A drone's port rear wing folds forward 90° about a 16 mm post on this fitting, which has 11 mm of depth between 63 mm washers; 100 a year, and tail mass costs more mass in the nose. From the post's axis and the face toward the other wing, a fixed 9 mm peg at radius 16 enters 7.1 mm from the far side as stop for 0.9 J, a spring of 1.8 mm wire has 2.5 turns at 26 mm mean radius when open, wound by 78°, and a 6 × 9.9 mm locking plunger works at radius 16. The fitting houses a 17 × 23.5 × 8 mm servo with its lead from the post, and carries the 6 mm shaft of a turning panel, 22.5 ahead and 6.2 deep, whose 90 mm section, 12.5 % thick, starts 89 out and lifts 17 N at 230.

Because tail mass counts double, I mill this from PBT-GF30, at little more than half aluminium's density. A 66 mm hub, 11 mm thick, runs out into the panel's own section and ends at 88 mm, 1 mm short of it.

The spring's groove spans radius 22.4 to 29.6. Unwound, the coil grows to a mean radius of 28.5; folded, it shrinks to 23.6, so it fits both ways. The peg runs in an arc 7.7 mm deep. The arc ends in a flat, so that a urethane block can take the blow over a broad face.

The servo drops into a pocket from the datum face, where a flat pad thickens the fitting round it. A channel leads its wire from a slack bay at the post. The shaft's two lined bushes share one reamed seat, with centres 18.5 mm apart. The outer one carries 17 × 164.5 / 18.5 = 151 N, only 2.4 MPa on the plastic.

CAD program (OpenSCAD, mm):

```openscad
// Port rear root.

$fn = 180;
eps = 0.01;

LEAD_IN = 0.4;
END_PLAY = 0.05;
M2_D = 2;
WASHER_PIN_ANGLE = 40;  // a pin beside the plunger makes the middle washer turn with the inner hub
WASHER_PIN_L = 6;
WASHER_PIN_OUT = 0.6;
SECOND_PIN_ANGLE = -55;
HUB_R = 33;
HUB_T = 11;
BUSH_D = 18;
STOP_R = 16;
PEG_D = 9;
TRACK_DEPTH = 7.7;
BLOCK_L = 11;
BLOCK_R = 14.8;
BLOCK_ANGLE = 26;
TRACK_CORNER = 1.5;
KEY_SEAT = 2.98;

// rear spring
WIRE = 1.8;
COIL_R = 26;
TURNS = 2.5;
GROOVE = 7.7;
GROOVE_R = [22.4, 29.6];

LEG_SLOT_W = 3.2;
LEG_SWEEP_DEPTH = 2.7;
LEG_PARK = 3.3;  // a spring is wound up in its hub on the bench, and its fixed leg rests on a shoulder until the peg lifts it off
LATCH_D = 6;
LATCH_DEPTH = 9.4;
CHORD = 90;
THICKNESS = 0.125;
CAMBER = 0.02;
CREST = 0.4;
TRAILING_T = 0.9;
SPAR_AT = 0.25;
SPAR_Y = (SPAR_AT - 0.5) * CHORD;
REAR_CUFF = 88;
FOLD = -90;
INCIDENCE = 1;
FULL_CHORD = 40;
SPAR = 6.2;
SERVO_X = 34;
SERVO_H = 17;
SERVO_L = 23.5;
SERVO_T = 8;
SERVO_NOSE = 5;
SOCKET_END = 57;
SHAFT_CLEAR = 6.4;
SLEEVE_X = 61.5;
SLEEVE_D = 8;
SLEEVE_GAP = 0.03;
PIN_D = 2;
NECK_X = 59;
NECK_D = 4.4;
BLISTER = [[10, 6], [10, -28], [24, -33], [86, -33], [86, 6]];  // the flat pad that carries the servo's cover and thickens the bushes' seat
COVER = [32, SLEEVE_X, -30.5, 3.5];  // x0, x1, y0, y1
COVER_DEPTH = 1.7;
COVER_SCREWS = [[56.5, -9], [42, -0.4]];
SLACK_R = 12;
SLACK_BAY_R = 19;
SLACK_BAY = [1, 3];
LEAD_W = 4;
LEAD_DEPTH = 1.8;
LEAD_Y = -14;

function polar(r, angle) = [r * cos(angle), r * sin(angle)];

// The room that a drill leaves under z = 0, with its point and its countersink.
module drilled(d, depth, sink = 0, point = 118) {
    mouth = sink > 0
        ? [[0, 2], [sink / 2, 2], [sink / 2, 0], [d / 2, (d - sink) / 2]]
        : [[0, 0.5], [d / 2, 0.5]];
    rotate_extrude()
        polygon(concat(mouth, [[d / 2, -depth], [0, -depth - d / 2 / tan(point / 2)]]));
}

// The same room, drilled upwards from below.
module drilled_up(d, depth) {
    rotate([180, 0, 0]) drilled(d, depth);
}

module round_corners(r) {
    offset(r = r) offset(delta = -r) children();
}

module rounded_box(x0, x1, y0, y1, r) {
    round_corners(r) translate([x0, y0]) square([x1 - x0, y1 - y0]);
}

function camber(s) = CHORD * CAMBER * (s < CREST
    ? s * (2 * CREST - s) / pow(CREST, 2)
    : (1 - s) * (1 + s - 2 * CREST) / pow(1 - CREST, 2));

function half_thickness(u) =
    5 * THICKNESS * CHORD * (0.2969 * sqrt(u) - 0.126 * u - 0.3516 * pow(u, 2) + 0.2843 * pow(u, 3) - 0.1036 * pow(u, 4))
    + TRAILING_T / 2 * u;

// A point of the upper (1) or lower (-1) skin at the share s of the chord, from the spar's centre: a NACA four-digit section.
function skin(s, side) = [(s - SPAR_AT) * CHORD, camber(s) - camber(SPAR_AT) + side * half_thickness(s)];

module aerofoil(steps = 80) {
    shares = [for (k = [0:steps]) (1 - cos(180 * k / steps)) / 2];
    polygon(concat(
        [for (k = [steps:-1:1]) skin(shares[k], 1)],
        [for (s = shares) skin(s, -1)]
    ));
}

module cuff_plan() {
    y = CHORD / 2 + 0.5;
    polygon([
        [0, -(HUB_R - 2)], [FULL_CHORD, -y], [REAR_CUFF, -y],
        [REAR_CUFF, y], [FULL_CHORD, y], [0, HUB_R - 2]
    ]);
}

module blister_plan() {
    round_corners(4) polygon(BLISTER);
}

// Ring groove for the coil, and the slot that takes the spring's moving leg.
module spring_groove() {
    offset(r = -1.5) offset(delta = 1.5) {
        difference() {
            circle(GROOVE_R[1]);
            circle(GROOVE_R[0]);
        }
        rotate(FOLD - 360 * TURNS)
            translate([STOP_R + 2, -(PEG_D + LEG_SLOT_W) / 2])
                hull()
                    for (side = [-1, 1])
                        translate([side * (STOP_R - LEG_SLOT_W) / 2, 0]) circle(LEG_SLOT_W / 2);
    }
}

BLOCK_FACE = PEG_D / 2 - STOP_R * sin(BLOCK_ANGLE);

// The arc in which the peg runs up to the stop pad. Its end is flat.
module peg_track() {
    r = (PEG_D + 0.1) / 2;
    round_corners(TRACK_CORNER)
        difference() {
            union() {
                difference() {
                    circle(STOP_R + r);
                    circle(STOP_R - r);
                    translate([-HUB_R, 0]) square(2 * HUB_R);
                }
                translate([STOP_R, 0]) circle(r);
            }
            rotate(FOLD - BLOCK_ANGLE)
                translate([0, -BLOCK_FACE - BLOCK_L - HUB_R])
                    square([2 * BLOCK_R, HUB_R]);
        }
}

// The shallow sector that the spring's fixed leg crosses as the wing folds. Its far edge is the shoulder on which the leg is parked.
module leg_sweep() {
    leg_bend = (PEG_D + WIRE) / 2;
    edge = leg_bend + WIRE;
    intersection() {
        round_corners(LEG_SLOT_W / 2)
            difference() {
                circle(COIL_R);
                circle(STOP_R - PEG_D / 2 - 0.05);
                translate([-HUB_R, edge]) square(2 * HUB_R);
            }
        translate([LEG_PARK, -HUB_R]) square(2 * HUB_R);
    }
}

module hub_pocket(depth) {
    translate([0, 0, HUB_T - depth]) linear_extrude(depth + eps) children();
}

module face_pocket(depth) {
    translate([0, 0, -eps]) linear_extrude(depth + eps) children();
}

WASHER_PIN_DEPTH = WASHER_PIN_L - WASHER_PIN_OUT + 0.8;

module wing_cuff() {
    intersection() {
        translate([0, SPAR_Y, SPAR])
            rotate([-INCIDENCE, 0, 0])
                rotate([90, 0, 90])
                    linear_extrude(REAR_CUFF) aerofoil();
        translate([0, 0, -2 * HUB_T]) linear_extrude(4 * HUB_T) cuff_plan();
    }
}

module root_fitting() {
    rim = GROOVE_R[1];
    difference() {
        union() {
            wing_cuff();
            cylinder(r = HUB_R, h = HUB_T);
            linear_extrude(SPAR) blister_plan();
        }
        translate([0, 0, HUB_T]) cylinder(r = HUB_R, h = HUB_T);
        translate([0, 0, HUB_T]) drilled(BUSH_D, HUB_T + 1, BUSH_D + 2 * LEAD_IN);

        hub_pocket(GROOVE) spring_groove();
        hub_pocket(TRACK_DEPTH) peg_track();
        hub_pocket(LEG_SWEEP_DEPTH) leg_sweep();
        rotate_extrude()
            polygon([
                [rim - LEAD_IN, HUB_T - 2 * LEAD_IN],
                [rim + LEAD_IN + eps, HUB_T + eps],
                [rim - LEAD_IN, HUB_T + eps]
            ]);

        // the plunger's bore
        face_pocket(LATCH_DEPTH) translate(polar(STOP_R, FOLD + 180)) circle(LATCH_D / 2);
        for (angle = [WASHER_PIN_ANGLE, SECOND_PIN_ANGLE])
            translate(concat(polar(STOP_R, FOLD + 180 + angle), [0]))
                drilled_up(KEY_SEAT, WASHER_PIN_DEPTH);
    }
}

module servo_pocket() {
    rounded_box(SERVO_X - 0.05, SERVO_X + SERVO_H + 0.05, SPAR_Y - SERVO_NOSE - 0.05, SPAR_Y - SERVO_NOSE + SERVO_L + 0.05, 1.6);
}

module output_pocket() {
    rounded_box(SERVO_X + SERVO_H - 4, SOCKET_END, SPAR_Y - SERVO_NOSE - 0.05, SPAR_Y + SERVO_NOSE, 1.6);
}

// The slack chamber round the post, the bay in which the lead swings as the wing folds, and the channel to the servo.
// The other wing's fitting has the same bay, which ends where this hub's plunger rests on that fitting's face while the wings are stowed.
module lead_way() {
    round_corners(2)
        intersection() {
            circle(SLACK_BAY_R);
            translate([SLACK_BAY[0], SLACK_BAY[1] - HUB_R]) square(HUB_R);
        }
    circle(SLACK_R);
    translate([SLACK_R / 2, LEAD_Y - LEAD_W / 2]) square([SERVO_X + 4 - SLACK_R / 2, LEAD_W]);
}

COVER_TAP_DEPTH = 6;
SHAFT_PIN = [NECK_X, SPAR_Y + (NECK_D + PIN_D) / 2 + END_PLAY, COVER_DEPTH];

module rear_root() {
    difference() {
        root_fitting();
        face_pocket(COVER_DEPTH) rounded_box(COVER[0], COVER[1], COVER[2], COVER[3], 3);
        face_pocket(SPAR + SERVO_T / 2) {
            servo_pocket();
            output_pocket();
        }
        face_pocket(LEAD_DEPTH) lead_way();
        translate([REAR_CUFF, SPAR_Y, SPAR]) rotate([0, 90, 0]) {
            drilled(SLEEVE_D + SLEEVE_GAP, REAR_CUFF - SLEEVE_X + 0.5);
            drilled(SHAFT_CLEAR, REAR_CUFF - SOCKET_END + 1);
        }
        translate(SHAFT_PIN) drilled_up(PIN_D, HUB_T + 1);
        for (p = COVER_SCREWS)
            translate([p[0], p[1], COVER_DEPTH]) drilled_up(M2_D, COVER_TAP_DEPTH);
    }
}

rear_root();
```
